A bevel gear's hollow shaft runs lengthwise through a robot's wrist and is built up with its two bearings on the bench; this part holds both bearings and goes in from the rear as one unit. Zero is the housing's seat face, forward is positive. The housing has a Ø96 mm bore from 0 to 55, then a wider cavity that narrows to Ø94 mm from 185 to 217. Four M6 threads lie on a Ø114 mm circle, in a Ø134 mm recess that another part closes at -18. The rear bearing, Ø80 by 16 mm, lies from -9 to 7; the front one, Ø80 by 13 mm, from 196 to 209, with a Ø72 by 8 mm shaft seal behind it. The gear, with a second one that runs inside it, loads the front bearing with up to 2.5 kN. 300 a year.

The front bearing sits 141 mm beyond the end of the housing's bore, so the part is a stiff tube that stands out from its seat. A Ø96 spigot, 52 mm long, guides it, and a Ø130 flange, 10 mm thick, takes the four screws. Their heads end 2 mm short of the recess's cover.

In front the tube is Ø90, which clears the Ø94 neck by 2 mm a side. Its bore is Ø72, for a 9 mm wall. As a cantilever of 203 mm from the seat face, under 2.5 kN, it gives way by about 0.02 mm, which the gear's mesh can take.

The same Ø72 bore takes the seal directly and leaves 4 mm shoulders for the bearings. Their Ø80 seats are 17 and 13 mm deep, at either end. One piece keeps them in line over 204 mm, which two separate housings would not.

It is turned from hollow C45 bar, so little of the middle has to be cut away, and blackened.

The model, in CadQuery:

```python
"""Cartridge. Forward is +z, and the housing's seat face, the brief's zero, lies at z = -267."""

import cadquery as cq

LEAD_IN = 0.5  # chamfer on shaft ends, spigots and seats, and on the cut edges that a hand meets

SLIP = -0.07
H7 = 0.015

START, SEAT, END = -277, -267, -58
FLANGE = 130 / 2
SPIGOT, SPIGOT_END = (96 + SLIP) / 2, -215
BODY = 90 / 2
BEARING = (80 + H7) / 2
BORE, BORE_START, BORE_END = 72 / 2, -260, -71

# Half section as (radius, z), with a lead-in on every edge
outside = [
    (FLANGE - LEAD_IN, START),
    (FLANGE, START + LEAD_IN),
    (FLANGE, SEAT - LEAD_IN),
    (FLANGE - LEAD_IN, SEAT),
    (SPIGOT, SEAT),
    (SPIGOT, SPIGOT_END - LEAD_IN),
    (SPIGOT - LEAD_IN, SPIGOT_END),
    (BODY, SPIGOT_END),
    (BODY, END - LEAD_IN),
    (BODY - LEAD_IN, END),
]
inside = [
    (BEARING + LEAD_IN, START),
    (BEARING, START + LEAD_IN),
    (BEARING, BORE_START),
    (BORE + LEAD_IN, BORE_START),
    (BORE, BORE_START + LEAD_IN),
    (BORE, BORE_END - LEAD_IN),
    (BORE + LEAD_IN, BORE_END),
    (BEARING, BORE_END),
    (BEARING, END - LEAD_IN),
    (BEARING + LEAD_IN, END),
]

cartridge = (
    cq.Workplane("XZ")
    .polyline(outside + inside[::-1])
    .close()
    .revolve(360, (0, 0), (0, 1))
)

# Clearance holes for four M6 cap screws
bolt_holes = (
    cq.Workplane("XY", origin=(0, 0, START))
    .polarArray(114 / 2, 45, 360, 4)
    .circle(6.6 / 2)
    .extrude(SEAT - START)
)

result = cartridge.cut(bolt_holes)
```
